Holds the encoder board over the magnet on a servo motor's shaft. Datum: rear shield's face, z = 0, upward positive.
- Shield: round boss 34 x 2.5 high on the axis; M2.5 threads at radius 22, at 90° and 255°.
- Magnet holder: 11.8 across, turning, top at z 7.0.
- Board: 1.6 thick, sensor side down at z 9.4, within 0.2 of the axis. Holes at radius 14.5: 2.5 mm at 90° and 270°, 1.7 mm at 45° and -45°.
- Lead: 6 mm jacket, comes in along +x at z 7.5. The cover presses it down at x 23; it must withstand a 100 N pull.
- Room under the cover: 51.9 across at its foot, 13.2 high.
- About 90 °C, with changing humidity.
- 30,000 a year.

The sensor's gap and centring depend on this piece, so it must not swell. PBT-GF30 takes up far less moisture than nylon, and moulding gives all the features in one shot.

It is a hat with a 34.15 bore over the shield's boss, so it sits at most 0.08 off centre. Its deck stays 0.2 clear of the boss and the piece rests on its foot, which sets the height. A 20 mm hole lets the magnet holder turn freely.

Four posts rise to z 9.4. Two have 1.6 mm pins for the board's 1.7 holes, and two are 4.6 across with 1.75 pilot holes for thread-forming screws. Both pins stand on the +x side, so the board can turn on them as well as shift, and its centre can move by another 0.07. That makes 0.15 in all, within the 0.2 allowed. With 1.5 mm pins it could move by 0.14, which makes 0.22 in all, 0.02 too much. Two ears, 2.5 thick, take the M2.5 screws. As the threads are not opposite each other, the carrier fits only one way.

The foot reaches out along +x to a cradle under the lead. The cover's force goes through it straight into the shield and does not bend the board. Posts and cradle have 1° of draft.

The part in build123d (millimetres):

```python
"""Encoder carrier. A hat over the shield's pilot, with posts and guide pins for the board, and a foot with the cord grip's cradle."""

from math import cos, hypot, radians, sin
from build123d import *

HOUSING_L = 72
INSIDE_R = 0.5
LEAD_IN = 0.4
SHAFT_END_Z = 82.5
SHIELD_T = 7
BOSS_D = 34
BOSS_H = 2.5
SHIELD_END = HOUSING_L + SHIELD_T
HOLDER_H = 3.5
SENSOR_GAP, SENSOR_H = 1.2, 1.2
BOARD_Z = SHAFT_END_Z + HOLDER_H + SENSOR_GAP + SENSOR_H
BOARD_T = 1.6
POST_R, SCREW_POSTS, GUIDE_POSTS, POST_D, POST_PILOT, GUIDE_D, PIN_D = 14.5, (90, 270), (135, 225), 4.6, 1.75, 3, 1.6
CARRIER_WALL, CARRIER_PLAY, CARRIER_LIFT, CARRIER_HOLE, CARRIER_SCREW_R, EAR_W = 1.5, 0.15, 0.2, 20, 22, 6
EAR_ANGLES = (90, 255)  # out of line, so that the carrier fits one way only
MOULD_DRAFT = 1
WELL_FLOOR = 2.5
SMALL_CLEAR = 2.8
COVER_PORT_H = 7.5
JAW_BITE = 0.25
JAW_R = 4.5
JAW_OPEN = 1
JAW_T = 2
JAW_W = 8.4
SIGNAL_GRIP_X = 23
SIGNAL_D = 6


def polar(radius, angle):
    return radius * cos(radians(angle)), radius * sin(radians(angle))


def level(z):
    return Plane.XY.offset(z)


def figure(corners, plane=Plane.XY):
    """A closed outline through corners (x, y) or (x, y, radius)."""
    with BuildSketch(plane) as outline:
        Polygon(*[c[:2] for c in corners], align=None)
        for radius in sorted({c[2] for c in corners if len(c) == 3}):
            spots = [c for c in corners if c[2:] == (radius,)]
            fillet([v for v in outline.vertices() if any(hypot(v.X - c[0], v.Y - c[1]) < 1e-6 for c in spots)], radius)
    face = outline.sketch.face()
    return face if face.normal_at().dot(plane.z_dir) > 0 else -face


def section(*corners):
    """Half a section, as (radius, z), to revolve about z."""
    return figure(corners, Plane.XZ)


def drafted(outline, height, angle):
    """The outline raised by height, its walls leaning in by angle (out, if that is negative)."""
    bodies = []
    for face in outline.faces():
        base = Plane(face)
        prism = Solid.extrude(face, base.z_dir * height)
        walls = [f for f in prism.faces() if abs(f.normal_at().dot(base.z_dir)) < 0.5]
        bodies.append(prism.draft(walls, base if height > 0 else base.reverse(), angle))
    return Compound(bodies)


def cord_jaw(cable, height, thick=JAW_T, width=JAW_W, angle=MOULD_DRAFT):
    """One jaw of a cord grip, which rises by height to a lead that runs along the x axis."""
    with BuildPart() as jaw:
        with BuildSketch(level(-JAW_OPEN)) as top:
            RectangleRounded(thick, width, INSIDE_R)
        add(drafted(top.sketch, JAW_OPEN - height, -angle))
        with Locations((0, 0, JAW_R - cable * (1 - JAW_BITE) / 2)):
            Cylinder(JAW_R, 2 * thick, rotation=(0, 90, 0), mode=Mode.SUBTRACT)
    return jaw.part


CARRIER_SCREWS = [polar(CARRIER_SCREW_R, a) for a in EAR_ANGLES]

bore, under, seat = (BOSS_D + CARRIER_PLAY) / 2, BOSS_H + CARRIER_LIFT, BOARD_Z - SHIELD_END
top, outside = under + CARRIER_WALL, bore + CARRIER_WALL
guides = [polar(POST_R, 180 - a) for a in GUIDE_POSTS]
with BuildPart() as carrier:
    revolve(section((bore + LEAD_IN, 0), (outside + LEAD_IN, 0), (outside, top, 0.8), (CARRIER_HOLE / 2, top), (CARRIER_HOLE / 2, under), (bore, under, 0.4), (bore, LEAD_IN)))
    with BuildSketch() as ears:
        for angle in EAR_ANGLES:
            with PolarLocations(CARRIER_SCREW_R / 2, 1, angle):
                SlotCenterToCenter(CARRIER_SCREW_R, EAR_W)
        RectangleRounded(SIGNAL_GRIP_X + JAW_T / 2 + 0.3, JAW_W + 1, INSIDE_R, align=(Align.MIN, Align.CENTER))
        Circle(bore + 1, mode=Mode.SUBTRACT)
    add(drafted(ears.sketch, WELL_FLOOR, MOULD_DRAFT))
    with Locations((SIGNAL_GRIP_X, 0, COVER_PORT_H)):
        add(cord_jaw(SIGNAL_D, COVER_PORT_H - WELL_FLOOR))
    with Locations(*CARRIER_SCREWS):
        Hole(SMALL_CLEAR / 2)
    with BuildSketch(level(seat)) as posts:
        with Locations(*[polar(POST_R, a) for a in SCREW_POSTS]):
            Circle(POST_D / 2)
        with Locations(*guides):
            Circle(GUIDE_D / 2)
    add(drafted(posts.sketch, top - seat, -MOULD_DRAFT))
    deck = carrier.faces().filter_by(Plane.XY).sort_by_distance((CARRIER_HOLE / 2, 0, top))[0]
    fillet([edge for edge in deck.inner_wires().edges() if edge.radius < POST_D], 0.4)
    with Locations(*[(x, y, seat) for x, y in guides]):
        add(revolve(section((0, 0), (PIN_D / 2, 0), (PIN_D / 2, BOARD_T), (PIN_D / 2 - 0.3, BOARD_T + 0.6), (0, BOARD_T + 0.6)), mode=Mode.PRIVATE))
    with Locations(*[(*polar(POST_R, a), seat) for a in SCREW_POSTS]):
        CounterSinkHole(POST_PILOT / 2, POST_PILOT / 2 + 0.3, seat, 90)

result = carrier.part
```
